Middle section of a micro servo's case, z 6 to 19 above the base. Datum: output axis, x toward the motor.

Outline 27.5×13 at z 19, from x -6.8. Flush covers: the lower has lips 0.8 high, ending at x 7.4; the upper is 11 wide inside at the joint, with a 1.63 hole at x 18.2. Against z 17.2 from below: motor (12 round, 10 over flats, 4 mm bush, x 13.7) and sensor (9.4×8.8 with corners cut 2.2, x 0, hooks 2.6 wide at y ±4.4 gripping 1.1). Board 12.75×10.6 from x -5.55, top z 10.3, notched to a radius of 1.95 round the screws at x -5.1.

Steel axles: 1.5 turning, x 0; 1.5 fixed, x 6.6, from z 15.65; 0.8 fixed, (11.7, -2.75), from z 17.2. The upper cover holds their tops, at x 0 through the output gear. Gears rest at z 18.4, at x 0 on 19.4; wheels 10.5 across at x 0, 9.56 at x 6.6.

Screws 1.4 at x -5.1 and 19, y ±4.8. Side loads on this part: 60 N at x 0, 40 N at x 6.6. Damp, -10 to 50 °C; 200,000 yearly.

Everything here hangs on one level, so I put a 1 mm deck at z 17.2 to 18.2 and leave the section open on both sides. ABS can then be moulded with a core from below and a cavity from above, with 0.5° of draft on the walls and ribs and no slides. The pin boss, peg, side lips and axle bores are short and stay straight.

The axle seats are moulded together, which keeps the gear centres in one piece. The fixed 1.5 mm pin needs more depth than the deck has, so a boss runs down beside the motor. It makes the hole 2.75 mm deep. Less the 0.3 mm lead-in, 40 / (1.5 × 2.45) is 11 MPa. The turning shaft gets a boss up to z 19.4 with 0.03 mm of play. Its 60 N makes about 21 MPa.

A 4.02 mm bore centres the motor's bush, and ribs hold its flats. Slots 1.5 mm wide give the sensor's hooks room to bend. A 1.6 mm peg, standing 2.6 mm above the joint, and two side lips locate the upper cover. The board sits on a partition and an end rib.

The part in CadQuery (millimetres):

```python
"""Middle case."""

import math
import cadquery as cq

CASE_W = 13
CASE_X0, CASE_X1 = -6.8, 20.7
CASE_L, CASE_MID = CASE_X1 - CASE_X0, (CASE_X0 + CASE_X1) / 2
Z_SEAM, Z_DECK = 6, 19
CASE_R, COVER_R = 0.8, 0.5
SEAM_CHAMFER = 0.1
INSIDE_R = 0.3
DRAFT = 0.5
WALL = 1
LEAD_IN = 0.3
FIT = 0.05  # each side of a lip or pocket
SCREW_INSET = 1.7
POST_R = 1.75
SCREW_HOLE_D = 1.5
SCREWS = [(x, side * (CASE_W / 2 - SCREW_INSET)) for x in (CASE_X0 + SCREW_INSET, CASE_X1 - SCREW_INSET) for side in (-1, 1)]
Z_FLOOR, DECK_T, SEAT_H, SEAT_W = 18.2, 1, 0.2, 0.7  # the deck lies sunk 0.8 below the upper joint, Z_DECK
Z_UNDER = Z_FLOOR - DECK_T
LIP_T = 1.1
SIDE_LIP_X, SIDE_LIP_L, SIDE_LIP_H = 2.9, 1.6, 1.6  # between the wheels
PEG_AT = (18.2, 0)
PEG_D = 1.6
PEG_H = 2.6
CASE_WALL = 1.1
GUIDE_X = 8
RIB_T, PARTITION_T, MOTOR_RIB_PITCH = 1.1, 1.2, 4
GUIDE_SLACK = (Z_UNDER - Z_SEAM) * math.tan(math.radians(DRAFT))
# module, pinion, wheel, pressure_angle, shift, centres, pinion_tip, wheel_tip, face, backlash
MESHES = [
    (0.2, 10, 24, 20, 0.45, 3.4, 2.56, 5.08, 1.1, 0.03),
    (0.2, 12, 46, 25, 0.35, 5.8, 2.92, 9.56, 0.8, 0.03),
    (0.35, 9, 28, 25, 0.4, 6.6, 4.06, 10.5, 1.2, 0.03),
    (0.35, 9, 28, 25, 0.4, 6.6, 4.06, 10.5, 1.9, 0.02),
    (0.4, 9, 23, 25, 0.4, 6.6, 4.62, 10.2, 3.8, 0.02),
]
WHEEL_GAP = 0.2
CENTRES, WHEEL_TIPS, FACES = [[mesh[i] for mesh in MESHES] for i in (5, 7, 8)]
MIDDLE_X, MOTOR_X = CENTRES[4], 13.7
FIRST_ANGLE = math.acos((CENTRES[1] ** 2 + (MOTOR_X - MIDDLE_X) ** 2 - CENTRES[0] ** 2) / (2 * CENTRES[1] * (MOTOR_X - MIDDLE_X)))
OUTPUT_AT, MIDDLE_AT, MOTOR_AT = (0, 0), (MIDDLE_X, 0), (MOTOR_X, 0)
FIRST_AT = (MIDDLE_X + CENTRES[1] * math.cos(FIRST_ANGLE), -CENTRES[1] * math.sin(FIRST_ANGLE))
Z_GEAR_1 = Z_GEAR_2 = Z_FLOOR + SEAT_H
Z_GEAR_3 = Z_GEAR_2 + FACES[1] + WHEEL_GAP
BORE_PLAY = 0.03
PILOT_PLAY = 0.02
MIDDLE_PIN_D = 1.5
MIDDLE_PIN_PRESS = 0.02
Z_MIDDLE_PIN = 15.65
FIRST_PIN_D = 0.8
FIRST_PIN_PRESS = 0.01
Z_FIRST_PIN = Z_UNDER
PIN_BOSS_WALL = 1
SHAFT_BOSS_D = 3.6
SHAFT_D = 1.5
MOTOR_D = 12
MOTOR_FLATS = 10
MOTOR_BUSH_D = 4
HOOK_Y = 4.4
HOOK_W = 2.6
HOOK_SLOT = 1.5
BOARD_T = 0.8
Z_BOARD = 9.5


def level(z):
    return cq.Workplane("XY", origin=(0, 0, z))


def cylinder(at, z, d, height):
    return level(z).center(*at).circle(d / 2).extrude(height)


def cone(at, z0, z1, r0, r1):
    """A cone with radius r0 at height z0 and r1 at z1."""
    axis = cq.Vector(0, 0, 1 if z1 > z0 else -1)
    return cq.Workplane(obj=cq.Solid.makeCone(r0, r1, abs(z1 - z0), cq.Vector(*at, z0), axis))


def lean(z):
    """How far the drafted walls stand inside their size at the upper joint, Z_DECK; negative below it, where they stand outside."""
    return (z - Z_DECK) * math.tan(math.radians(DRAFT))


def case_plan(z, radius, inset=0):
    """The outline of the case at height z."""
    inset += lean(z)
    plan = cq.Sketch().rect(CASE_L - 2 * inset, CASE_W - 2 * inset).vertices().fillet(radius - lean(z))
    return level(z).center(CASE_MID, 0).placeSketch(plan)


def room(mouth_z, end_z, wall=CASE_WALL, post_r=POST_R):
    """The drafted room inside the walls, open at mouth_z, between four screw posts that fill the corners."""
    depth = abs(end_z - mouth_z)
    hollow = (
        case_plan(mouth_z, COVER_R, wall)
        .extrude(end_z - mouth_z, taper=DRAFT)
        .faces(">Z" if end_z > mouth_z else "<Z")
        .edges()
        .fillet(INSIDE_R)
    )
    for at in SCREWS:
        hollow = hollow.cut(cone(at, mouth_z, end_z, post_r, post_r + depth * math.tan(math.radians(DRAFT))))
    return hollow


def motor_pocket(mouth_z, end_z):
    """The room round the motor's can. It trims the two posts beside it, whose screw holes open into it as channels."""
    depth = end_z - mouth_z
    slack = depth * math.tan(math.radians(DRAFT))
    pocket = cone(MOTOR_AT, mouth_z, end_z, MOTOR_D / 2 + FIT + slack, MOTOR_D / 2 + FIT).intersect(
        level(mouth_z).center(*MOTOR_AT).box(MOTOR_D, MOTOR_FLATS + WALL / 2, depth, centered=(False, True, False))
    )
    for x, y in SCREWS[2:]:
        width = SCREW_HOLE_D + FIT + 2 * slack
        channel = (
            level(mouth_z)
            .center((x + MOTOR_X) / 2, y / 2)
            .slot2D(math.hypot(x - MOTOR_X, y) + width, width, math.degrees(math.atan2(y, x - MOTOR_X)))
            .extrude(depth, taper=DRAFT)
        )
        pocket = pocket.union(channel)
    return pocket


def mouth(at, z, d, size=LEAD_IN, up=True):
    """The cone that cuts a lead-in at a hole's mouth, which lies at height z and opens up or down."""
    return cone(at, z, z - size if up else z + size, d / 2 + size, d / 2)


board_top, partition_x = Z_BOARD + BOARD_T, MOTOR_X - MOTOR_D / 2 - FIT - PARTITION_T / 2
inner = CASE_W / 2 - WALL - BORE_PLAY / 2
gear_2_room, gear_3_room = [
    cylinder(at, Z_FLOOR, tip + 2 * WHEEL_GAP, Z_DECK + SIDE_LIP_H - Z_FLOOR)
    for at, tip in zip((MIDDLE_AT, OUTPUT_AT), WHEEL_TIPS[1:3])
]

case = (
    case_plan(Z_SEAM, CASE_R)
    .extrude(Z_DECK - Z_SEAM, taper=DRAFT)
    .faces("<Z")
    .edges()
    .chamfer(SEAM_CHAMFER)
    .cut(room(Z_SEAM, Z_UNDER))
    .cut(motor_pocket(Z_SEAM, Z_UNDER))
    .cut(room(Z_DECK, Z_FLOOR))
)

# Partition and end rib, on which the board sits, ribs for the motor's flats, and two guide ribs that run to the seam
ribs = [(partition_x, 0, PARTITION_T, CASE_W - WALL, board_top), (CASE_X0 + CASE_WALL, 0, WALL + RIB_T / 2, RIB_T, board_top)]
ribs += [(MOTOR_X + k * MOTOR_RIB_PITCH / 2, side * (MOTOR_FLATS + WALL + 2 * FIT) / 2, RIB_T, WALL, board_top) for k in (-1, 1) for side in (-1, 1)]
ribs += [(GUIDE_X, side * (CASE_W / 2 - CASE_WALL - RIB_T / 4), RIB_T + 2 * GUIDE_SLACK, 1.5 * RIB_T, Z_SEAM) for side in (-1, 1)]
for x, y, length, width, z in ribs:
    case = case.union(level(Z_UNDER).center(x, y).rect(length, width).extrude(z - Z_UNDER, taper=DRAFT))

# Seats of the pins: the middle one runs on down beside the motor, and the first ends on the motor's face
z_boss = Z_MIDDLE_PIN - WALL
case = case.union(
    cylinder(MIDDLE_AT, z_boss, MIDDLE_PIN_D + 2 * PIN_BOSS_WALL, Z_UNDER - z_boss).cut(
        level(z_boss).center(partition_x, 0).box(CASE_W, CASE_W, Z_UNDER - z_boss, centered=(False, True, False))
    )
)

# Lands on which gears 1 and 2 rest; the first is cut back from the teeth of gear 2
case = case.union(cylinder(FIRST_AT, Z_FLOOR, FIRST_PIN_D + 2 * SEAT_W, SEAT_H).cut(gear_2_room))
case = case.union(cylinder(MIDDLE_AT, Z_FLOOR, MIDDLE_PIN_D + 2 * SEAT_W, SEAT_H))
for at, d, press, z in ((MIDDLE_AT, MIDDLE_PIN_D, MIDDLE_PIN_PRESS, Z_MIDDLE_PIN), (FIRST_AT, FIRST_PIN_D, FIRST_PIN_PRESS, Z_FIRST_PIN)):
    case = case.cut(cylinder(at, z, d - press, Z_GEAR_1 - z)).cut(mouth(at, Z_GEAR_1, d - press, d / 5))

# Lower bearing of the output shaft, on which gear 3 rests, and the pilot bore for the motor's bush
case = case.union(cylinder(OUTPUT_AT, Z_FLOOR, SHAFT_BOSS_D, Z_GEAR_3 - Z_FLOOR).cut(gear_2_room))
for at, d in ((OUTPUT_AT, SHAFT_D + BORE_PLAY), (MOTOR_AT, MOTOR_BUSH_D + PILOT_PLAY)):
    case = case.cut(cylinder(at, Z_UNDER, d, Z_GEAR_3 - Z_UNDER)).cut(mouth(at, Z_UNDER, d, up=False))

# Slots in which the potentiometer's hooks have room to bend
case = case.cut(
    level(Z_UNDER)
    .pushPoints([(0, side * (HOOK_Y + FIT - HOOK_SLOT / 2)) for side in (-1, 1)])
    .rect(HOOK_W + 2 * FIT, HOOK_SLOT)
    .extrude(DECK_T)
)

# Two lips and a peg, which locate the gear cover before it reaches the pins
lips = (
    level(Z_FLOOR)
    .pushPoints([(SIDE_LIP_X + SIDE_LIP_L / 2, side * (inner - LIP_T / 2)) for side in (-1, 1)])
    .rect(SIDE_LIP_L, LIP_T)
    .extrude(Z_DECK + SIDE_LIP_H - Z_FLOOR)
    .cut(gear_3_room)
    .cut(gear_2_room)
)
case = case.union(lips).faces(">Z").edges(">Y or <Y").chamfer(LEAD_IN)
peg = cylinder(PEG_AT, Z_FLOOR, PEG_D, Z_DECK + PEG_H - Z_FLOOR).faces(">Z").edges().chamfer(LEAD_IN)
case = case.union(peg)

for at in SCREWS:
    case = case.cut(cone(at, Z_SEAM, Z_DECK, SCREW_HOLE_D / 2 - lean(Z_SEAM), SCREW_HOLE_D / 2))

result = case
```
